This arm carries the two wheels on one side of a rover and swings on a pivot midway between them. Ten a year, used on left and right.

From the pivot centre:
- The pivot hub has a 20 mm barrel and, inboard of the arm, a 37 mm flange with four M3 threads on a 30.5 mm circle, at 45 degrees.
- Wheel shafts lie 83 mm to front and rear, 54 mm down.
- Each gearmotor's 37 mm face bolts on from inboard, its centre 7 mm above the shaft. M3 threads lie on a 31 mm circle at 0, 60, 120 and 180 degrees. Screws may enter 3 mm at most. A 12 mm boss round the shaft stands 6 mm out.
- A shock is bolted by M3, 74 mm ahead, level with the pivot.

Nothing may hang more than 20 mm below a shaft. A wheel can take 100 N upward, 42 mm outboard of the gearbox face. Sandy, dry use.

Everything bolts to one plane, so the arm can be a flat plate. It is laser-cut from 3.42 mm 6061. The outline is mirrored about the pivot, shock holes included, so the same piece fits either side.

The load acts about 40 mm outside the plate and tries to bend each leg sideways: 100 × 40 = 4000 N mm. The leg is narrowest just below the beam, at 25 mm, which gives 4000 / (25 × 3.42² / 6) = 82 MPa against about 275 MPa yield. A 12 mm radius eases the inner corner there.

The thickness also suits the motor screws. An M3 x 6 crosses the plate and enters 2.6 mm of the 3 mm allowed.

The beam is 30 mm high and widens to 37 mm round the pivot to back the flange fully. Rings of 43 mm surround the gearbox faces and reach 14.5 mm below the shafts. Holes of 20.4 and 12.4 mm locate on the barrel and the bosses. Two spare 3.4 mm holes lie in each half of the beam.

The model, in CadQuery:

```python
"""Rocker."""

from math import atan2, cos, radians, sin, tan
import cadquery as cq

PLATE_T = 3.42
M3_CLEAR = 3.4
WHEEL_D = 130
AXLE_Z = WHEEL_D / 2
WHEELBASE = 166
PIVOT_X, PIVOT_Z = WHEELBASE / 2, 119
SHAFT_OFFSET = 7
MOTOR_PCD, MOTOR_SCREW_ANGLES = 31, (0, 60, 120, 180)  # 37D face: six M3, the shaft offset midway between the two that are left free
BUSH_D = 12
SPIGOT_PLAY = 0.4
BARREL_D = 20
FLANGE_D = 37
FLANGE_PCD = 30.5
BEAM_H, BEAM_TOP_X, SLOPE, KNEE_X, LEG_X, RING_D = 30, 63.5, 37, 89, 70, 43
ROOT_R, ANKLE_R = 12, 6
EYE_X, SPARE_X, SPARE_PITCH = 74, 37, 6
AXLE_DROP = PIVOT_Z - AXLE_Z


def fillet_corner(body, corner, radius):
    nearest = cq.selectors.NearestToPointSelector((*corner, PLATE_T / 2))
    return body.edges("|Z").edges(nearest).fillet(radius)


def rocker_half():
    ring = cq.Vector(PIVOT_X, SHAFT_OFFSET - AXLE_DROP)
    knee = cq.Vector(KNEE_X, BEAM_H / 2 - (KNEE_X - BEAM_TOP_X) * tan(radians(SLOPE)))
    reach = knee - ring
    turn = atan2(reach.y, reach.x) - atan2((reach.Length ** 2 - (RING_D / 2) ** 2) ** 0.5, RING_D / 2)
    touch = ring + cq.Vector(cos(turn), sin(turn)) * (RING_D / 2)  # where the leg's outer edge meets the ring
    ankle = (LEG_X, ring.y + ((RING_D / 2) ** 2 - (ring.x - LEG_X) ** 2) ** 0.5)

    half = (
        cq.Workplane("XY")
        .moveTo(0, -BEAM_H / 2)
        .lineTo(LEG_X, -BEAM_H / 2)
        .lineTo(*ankle)
        .threePointArc((ring.x, ring.y - RING_D / 2), (touch.x, touch.y))
        .lineTo(knee.x, knee.y)
        .lineTo(BEAM_TOP_X, BEAM_H / 2)
        .lineTo(0, BEAM_H / 2)
        .close()
        .extrude(PLATE_T)
    )
    half = fillet_corner(half, (knee.x, knee.y), RING_D / 2)
    half = fillet_corner(half, ankle, ANKLE_R)
    half = fillet_corner(half, (LEG_X, -BEAM_H / 2), ROOT_R)

    screws = [
        (ring.x + MOTOR_PCD / 2 * cos(radians(a)), ring.y + MOTOR_PCD / 2 * sin(radians(a)))
        for a in MOTOR_SCREW_ANGLES
    ]
    screws += [(EYE_X, 0), (SPARE_X, SPARE_PITCH / 2), (SPARE_X, -SPARE_PITCH / 2)]
    holes = cq.Workplane("XY").pushPoints(screws).circle(M3_CLEAR / 2).extrude(PLATE_T)
    bush = (
        cq.Workplane("XY")
        .center(PIVOT_X, -AXLE_DROP)
        .circle((BUSH_D + SPIGOT_PLAY) / 2)
        .extrude(PLATE_T)
    )
    return half.cut(holes).cut(bush)


half = rocker_half()
flange = cq.Workplane("XY").circle(FLANGE_D / 2).extrude(PLATE_T)
barrel = cq.Workplane("XY").circle((BARREL_D + SPIGOT_PLAY) / 2).extrude(PLATE_T)
flange_screws = (
    cq.Workplane("XY")
    .polarArray(FLANGE_PCD / 2, 45, 360, 4)
    .circle(M3_CLEAR / 2)
    .extrude(PLATE_T)
)

result = half.union(half.mirror("YZ")).union(flange).cut(barrel).cut(flange_screws)
```
